The road wheel of an indoor robot car needs a body that joins its tyre to the drive shaft and can be pulled off for repairs. With the tyre's middle plane as datum, outboard positive, the shaft is 5.4 mm round with flats 3.7 mm apart, from a shoulder at -18.0 mm to its tip at -10.3 mm. It comes through a 10.5 mm hole in a metal tab whose outer face is at -17.5 mm, and screw heads on that tab reach -15.1 mm at 20 to 25 mm radius. The rubber tyre is 26 mm wide, and its two beads, 48.2 mm inside when relaxed, lie from 9.5 to 11.7 mm on each side; the wheel carries up to 8.5 N and 160 N mm, and 12,000 are needed a year.

The shaft's tip ends 10 mm short of the wheel's middle, so the hub has to reach back to it. I mould the rim in ABS with an 8.6 mm hub that stands 5 mm out behind the barrel and turns in the tab's hole with 0.95 mm all round. The barrel ends at -13 mm and clears the screw heads by 2.1 mm.

The socket is 8 mm deep. Its drafted walls are 0.1 mm or more wider than the shaft, four crush ribs on the rounds are 0.15 mm tight and hold the wheel on, and the flats carry the torque.

The beads sit on a 49.2 mm seat, stretched 2%, between lips 1.2 mm high and ridges 0.8 mm high. Two slides in the mould form this seat. Five domed spokes, each with a rib about 1.2 mm thick behind it, tie the hub to the 1.4 mm barrel. The four small studs in the centre have no duty.

The model, in FreeCAD:

```python
"""Rim."""

import math

import FreeCAD as App
import Part
from FreeCAD import Vector

TRACK = 111
WHEEL_W = 26
DRAFT = 0.6  # degrees, on moulded walls
LEAD_IN = 0.3  # chamfer on the socket's mouth and lead-in of its crush ribs
TAB_Y = 36  # inner face of the tabs
BOX_Z = 9.3
EDGE_R = 0.4
DRIVE_Y = TAB_Y - BOX_Z
SHAFT_D = 5.4
SHAFT_FLATS = 3.7
SHOULDER_Z = 10.8
CRUSH_RIB_D = 0.6
SLIP = 0.1
WHEEL_Z = TRACK / 2 - DRIVE_Y
FACE_Z = WHEEL_W / 2
LIP_R, LIP_Z, LIP_STEP, BARREL_R, BORE_R = 25.8, 11.7, 1, 24.6, 23.2
SEAT_LEAN = 0.1  # of the walls that the mould's slides form
RIDGE_R, BEAD_Z, RIDGE_W = 25.4, 9.5, 1.2  # the ridges keep the beads against the lips
LEDGE_R, LEDGE_Z, LEDGE_BACK_Z = 21.3, 7, 5.6
SPOKES, SPOKE_TIP_W, SPOKE_ROOT_R, VALLEY_R = 5, 6.2, 10.6, 3.5
STAR_Z, STAR_TIP_Z, STAR_T, DOME_R, SPOKE_DRAFT = 11.2, 8.4, 2.2, 70, 1.5
JOIN_R = BORE_R + 0.5  # spokes and ribs end inside the barrel's wall
CUP_R, CUP_FLOOR_R, CUP_Z, CUP_WALL = 8.7, 7.8, 6.4, 1.6
BOSS_D, BOSS_Z = 9.5, 8.8
NUBS, NUB_R, NUB_D, NUB_H = 4, 6.4, 1.3, 2
HUB_D, HUB_Z, SOCKET_L = 8.6, SHOULDER_Z - WHEEL_Z, 8
HUB_CRUSH, HUB_CRUSH_ANGLE = 0.15, 30  # four crush ribs grip the shaft's rounds over its whole length; the walls clear it by SLIP
RIB_T, RIB_Z, RIB_R = 1.2, 0.5, 20
ORIGIN, AXIS = Vector(0, 0, 0), Vector(0, 0, 1)


def polar(r, angle):
    return r * math.cos(math.radians(angle)), r * math.sin(math.radians(angle))


def lean(height):
    """How far a drafted wall leans over that height."""
    return height * math.tan(math.radians(DRAFT))


def flatted(d, flats, z, height):
    """A drafted core with two flats: the section of the TT drive shaft, narrowing upwards."""
    # the cone's seam is turned to where the flats cut it off
    core = Part.makeCone(d / 2, d / 2 - lean(height), height, Vector(0, 0, z)).rotated(ORIGIN, AXIS, 90)
    low, high = flats / 2, flats / 2 - lean(height)
    outline = [(-low, z), (low, z), (high, z + height), (-high, z + height), (-low, z)]
    slab = Part.Face(Part.makePolygon([Vector(-d, y, h) for y, h in outline])).extrude(Vector(2 * d, 0, 0))
    return core.common(slab)


def star_back():
    """The back of the wheel's face in section, from the cup out to the barrel."""
    return [(CUP_FLOOR_R + CUP_WALL - 0.2, CUP_Z - CUP_WALL), (CUP_R + CUP_WALL - 0.4, STAR_Z - STAR_T - 0.2),
            ((CUP_R + JOIN_R) / 2, STAR_Z - STAR_T - 1.2), (LEDGE_R - 1, LEDGE_BACK_Z), (JOIN_R, LEDGE_BACK_Z)]


def star_plan(z, inset):
    """The outline of the spokes at a height, with round valleys and its sides moved in."""
    half = 180 / SPOKES
    root_x, root_y = polar(SPOKE_ROOT_R, half)
    flare = math.degrees(math.atan2(root_y - SPOKE_TIP_W / 2, BARREL_R - root_x))
    tip = SPOKE_TIP_W / 2 - inset / math.cos(math.radians(flare))
    centre = Vector(*polar(SPOKE_ROOT_R + VALLEY_R / math.sin(math.radians(half + flare)), half), z)
    valley = [centre - Vector(*polar(VALLEY_R + inset, a), 0) for a in (90 - flare, half, 2 * half - 90 + flare)]
    next_tip = App.Rotation(AXIS, 2 * half).multVec(Vector(BARREL_R, -tip, z))
    points = [Vector(BARREL_R, -tip, z), Vector(BARREL_R, tip, z), *valley, next_tip]
    edges = []
    for k in range(SPOKES):
        turn = App.Rotation(AXIS, k * 360 / SPOKES)
        a, b, c, d, e, f = [turn.multVec(p) for p in points]
        edges += [Part.makeLine(a, b), Part.makeLine(b, c), Part.Arc(c, d, e).toShape(), Part.makeLine(e, f)]
    return Part.Wire(edges)


def star():
    """Five tapered spokes, domed, with the cup and its boss in the middle."""
    foot = CUP_Z - CUP_WALL - 1
    inset = (FACE_Z - foot) * math.tan(math.radians(SPOKE_DRAFT))
    spokes = Part.makeLoft([star_plan(foot, 0), star_plan(FACE_Z, inset)], True, True)

    # the dome's arc, from the barrel in to the cup
    tip, brim = Vector(JOIN_R, 0, STAR_TIP_Z), Vector(CUP_R, 0, STAR_Z)
    chord = brim - tip
    up = Vector(chord.z, 0, -chord.x).normalize()
    centre = (tip + brim) * 0.5 - up * math.sqrt(DOME_R**2 - (chord.Length / 2) ** 2)

    # the cup's brim is rounded between its wall and the dome
    wall = (brim - Vector(CUP_FLOOR_R, 0, CUP_Z)).normalize()
    side = Vector(wall.z, 0, -wall.x)
    start = brim + side * EDGE_R - centre
    along = start.dot(wall)
    blend = centre + start + wall * (math.sqrt(along**2 - start.dot(start) + (DOME_R - EDGE_R) ** 2) - along)
    on_dome = centre + (blend - centre).normalize() * DOME_R
    on_wall = blend - side * EDGE_R
    dome_mid = centre + (tip + on_dome - centre * 2).normalize() * DOME_R
    brim_mid = blend + (on_dome + on_wall - blend * 2).normalize() * EDGE_R

    section = [(CUP_FLOOR_R, CUP_Z), (BOSS_D / 2 + 0.1, CUP_Z), (BOSS_D / 2, BOSS_Z), (0, BOSS_Z),
               (0, CUP_Z - CUP_WALL), *star_back()]
    lines = Part.makePolygon([on_wall, *[Vector(r, 0, z) for r, z in section], tip])
    outline = Part.Wire([*lines.Edges, Part.Arc(tip, dome_mid, on_dome).toShape(), Part.Arc(on_dome, brim_mid, on_wall).toShape()])
    dish = Part.Face(outline).revolve(ORIGIN, AXIS, 360)
    dish = dish.makeFillet(EDGE_R, [e for e in dish.Edges
                                    if abs(e.CenterOfMass.z - BOSS_Z) < 0.01 and abs(e.Length - math.pi * BOSS_D) < 0.01])
    face = spokes.common(dish)

    # the spokes' edges are blended
    dome = max((f for f in face.Faces if f.CenterOfMass.z > STAR_TIP_Z), key=lambda f: f.Area)
    edges = [e for e in dome.OuterWire.Edges
             if e.CenterOfMass.z > STAR_TIP_Z + 0.01
             and math.hypot(e.CenterOfMass.x, e.CenterOfMass.y) > CUP_R
             and not e.isSeam(dome)]
    return face.makeFillet(EDGE_R, edges)


def spoke_rib():
    """Behind a spoke, from the hub to the barrel; its top edge is buried in the face."""
    hub = HUB_D / 2 - 0.5
    section = [(hub, RIB_Z), (hub, CUP_Z - 1), (CUP_FLOOR_R + 1, CUP_Z - 1), *[(r - 0.3, z + 0.6) for r, z in star_back()[1:-1]],
               (JOIN_R, LEDGE_BACK_Z + 0.6), (JOIN_R, RIB_Z)]
    points = [Vector(r, -RIB_T, z) for r, z in section]
    rise = RIB_R - math.sqrt(RIB_R**2 - ((JOIN_R - hub) / 2) ** 2)
    arch = Part.Arc(points[-1], Vector((hub + JOIN_R) / 2, -RIB_T, RIB_Z + rise), points[0]).toShape()
    rib = Part.Face(Part.Wire([*Part.makePolygon(points).Edges, arch])).extrude(Vector(0, 2 * RIB_T, 0))
    root, tip = RIB_T / 2 + lean(STAR_Z - RIB_Z), RIB_T / 2 - lean(STAR_Z - RIB_Z)
    outline = [(-tip, RIB_Z - 1), (tip, RIB_Z - 1), (root, STAR_Z), (-root, STAR_Z), (-tip, RIB_Z - 1)]
    wedge = Part.Face(Part.makePolygon([Vector(0, y, z) for y, z in outline])).extrude(Vector(LIP_R, 0, 0))
    return rib.common(wedge)


# the barrel: outside a lip, a bead seat and a ridge at each end; inside the stepped lip and the ledge under the spokes
seat = [(BARREL_R, BEAD_Z - RIDGE_W - SEAT_LEAN), (RIDGE_R, BEAD_Z - RIDGE_W), (RIDGE_R, BEAD_Z - SEAT_LEAN), (BARREL_R, BEAD_Z),
        (BARREL_R, LIP_Z), (LIP_R, LIP_Z + SEAT_LEAN), (LIP_R, FACE_Z)]
bore = [(BARREL_R - 0.1, FACE_Z), (BARREL_R - 0.3, FACE_Z - LIP_STEP + 0.2), (BORE_R + 0.15, FACE_Z - LIP_STEP), (BORE_R, LEDGE_Z),
        (LEDGE_R + 0.1, LEDGE_Z), (LEDGE_R, LEDGE_BACK_Z), (BORE_R, LEDGE_BACK_Z), (BORE_R + lean(FACE_Z + LEDGE_BACK_Z), -FACE_Z)]
profile = [Vector(r, 0, z) for r, z in [*[(r, -z) for r, z in seat[::-1]], *seat, *bore]]
barrel = Part.Face(Part.makePolygon(profile + profile[:1])).revolve(ORIGIN, AXIS, 360)
barrel = barrel.makeFillet(EDGE_R, [e for e in barrel.Edges if abs(e.CenterOfMass.z) > FACE_Z - 0.01])

nubs = [Part.makeCone(NUB_D / 2 + 0.1, NUB_D / 2 - 0.1, NUB_H, Vector(*polar(NUB_R, k * 360 / NUBS), CUP_Z)) for k in range(NUBS)]
hub = Part.makeCone(HUB_D / 2, HUB_D / 2 + lean(CUP_Z - HUB_Z), CUP_Z - HUB_Z - CUP_WALL / 2, Vector(0, 0, HUB_Z))
rib = spoke_rib()
ribs = [rib.rotated(ORIGIN, AXIS, k * 360 / SPOKES) for k in range(SPOKES)]
rim = barrel.fuse(star()).removeSplitter()
rim = rim.fuse([hub, *nubs, *ribs]).removeSplitter()

# drafted socket for the TT shaft, cored on up into the boss
rim = rim.cut(flatted(*[size + SLIP + 2 * lean(SOCKET_L) for size in (SHAFT_D, SHAFT_FLATS)], HUB_Z, SOCKET_L)).removeSplitter()
rim = rim.makeChamfer(LEAD_IN, [e for e in rim.Edges if e.CenterOfMass.z < HUB_Z + 0.01 and e.Length < HUB_D])

# the crush ribs keep the wheel on, and the flats carry the torque
crush_x, crush_y = polar((SHAFT_D - HUB_CRUSH + CRUSH_RIB_D) / 2, HUB_CRUSH_ANGLE)
crush_ribs = []
for y in (-crush_y, crush_y):
    crush_ribs.append(Part.makeCylinder(CRUSH_RIB_D / 2, SOCKET_L - 2 * LEAD_IN, Vector(crush_x, y, HUB_Z + 2 * LEAD_IN)))
    crush_ribs.append(Part.makeCone(CRUSH_RIB_D / 4, CRUSH_RIB_D / 2, LEAD_IN, Vector(crush_x, y, HUB_Z + LEAD_IN)))
crush_ribs += [r.rotated(ORIGIN, AXIS, 180) for r in crush_ribs]
rim = rim.fuse(crush_ribs).removeSplitter()
rim = rim.cut(flatted(SHAFT_D - LEAD_IN, SHAFT_FLATS - LEAD_IN, HUB_Z + SOCKET_L, BOSS_Z - STAR_T - HUB_Z - SOCKET_L))

result = rim.removeSplitter()
Part.show(result)
```
